- Closes the gap round two sockets in the rear of a microphone's metal housing.
- All sizes are from the body's axis at pivot height.
- Housing: inner radius about 29 mm. The window is 15 × 33 mm with 3.5 mm corners, centred 29.5 mm down. It has that size 26 mm rearward, and widens outward by 1 degree a side.
- Circuit board: upright, 1.6 mm thick, from 2.1 to 3.7 mm on the far side. Its tongue, 27 mm tall and centred on the window, ends 29.8 mm rearward.
- Both sockets sit on the board's near face, with their mouths 31 mm rearward. USB-C: 8.94 × 3.26 mm, upright, centred 0.45 mm to the far side, 37 mm down. Headphone: needs 5.8 × 8 mm clear from the board's near face, centred 21.45 mm down.
- Plugs must seat fully. It goes in from inside, with the board, and must not fall out or in.
- 50,000 a year, in black.

Nothing loads this plate except a fumbled plug, so it is a small ABS moulding with no fasteners.

It is a tray, open toward the board. Its face is 1.2 mm thick and lies 31 mm out, flush with the sockets' mouths, so plugs seat fully. The board's tongue ends against the inside of that face and keeps the plate from being pushed in. Wings, 2 mm wide on each long side, lie behind the housing's wall and keep it from coming out.

The outline is 0.05 mm smaller than the window all round at its inner end. Plate and window draft opposite ways, so the gap opens to about 0.2 mm at the face, and the plate finds its place as the board moves rearward.

The USB opening is 9.3 × 3.6 mm, which leaves about 0.2 mm round the socket. Everything draws in one direction, and the gate sits on a wing, out of sight.

CAD program (CadQuery, mm):

```python
"""Port plate. A tray on the sockets, whose mouths are flush with its face; the board's edge holds its wings against the shell."""

from math import radians, tan
import cadquery as cq

SEAM_Z = -2
ROOM_R = 29.7
FLOOR_Z = -64.5
ROOM_CORNER = 15.5
ROOM_TAPER = 1.2
DRAFT = 1
PLAY = 0.15
ROOT = 0.5
FLANGE_W = 2
PORT_X, PORT_Z, PORT_W, PORT_H, PORT_R, PORT_BACK, PORT_T = 31, -29.5, 15, 33, 3.5, 26, 1.2
USB_Z = -37
USB_AXIS = 1.65
JACK_Z = -21
BOARD_T = 1.6
MAIN_Y = 3.7
MAIN_FACE = MAIN_Y - BOARD_T


def run(height, angle):
    """How far a wall leans over its height."""
    return height * tan(radians(angle))


def rounded(x, y, z, width, height, r):
    """A rounded rectangle that faces the rear, centred on a point."""
    outline = cq.Sketch().rect(width, height).vertices().fillet(r)
    return cq.Workplane("YZ", origin=(x, y, z)).placeSketch(outline)


def window(gap):
    """The outline of the port plate, less gap all round."""
    return rounded(PORT_BACK, 0, PORT_Z, PORT_W - 2 * gap, PORT_H - 2 * gap, PORT_R - gap)


def room():
    """A tapering solid under the seam with a round corner."""
    foot = ROOM_R - run(SEAM_Z - FLOOR_Z, ROOM_TAPER)
    return (
        cq.Workplane("XZ")
        .polyline([(0, SEAM_Z), (0, FLOOR_Z), (foot, FLOOR_Z), (ROOM_R, SEAM_Z)])
        .close()
        .revolve(360, (0, 0, 0), (0, 1, 0))
        .edges("<Z")
        .fillet(ROOM_CORNER)
    )


depth = PORT_X - PORT_BACK
flange = (
    rounded(PORT_BACK, 0, PORT_Z, PORT_W + 2 * FLANGE_W, PORT_H - 2 * PORT_R, 1)
    .extrude(depth, taper=DRAFT)
    .intersect(room())
)
tray = window(PLAY / 3).extrude(depth, taper=DRAFT).faces(">X").edges().fillet(ROOT)
hollow = window(PORT_T + PLAY).extrude(depth - PORT_T, taper=DRAFT).faces(">X").edges().fillet(ROOT)

# USB-C receptacle, 8.94 x 3.26
usb = rounded(PORT_X, MAIN_FACE - USB_AXIS, USB_Z, 3.6, 9.3, 0.4).extrude(-PORT_T)
# 3.5 mm headphone socket
jack = rounded(PORT_X, MAIN_FACE - 5.8 / 2, JACK_Z - 0.45, 5.8, 8, 0.4).extrude(-PORT_T)

result = flange.union(tray).cut(hollow).cut(usb).cut(jack)
```
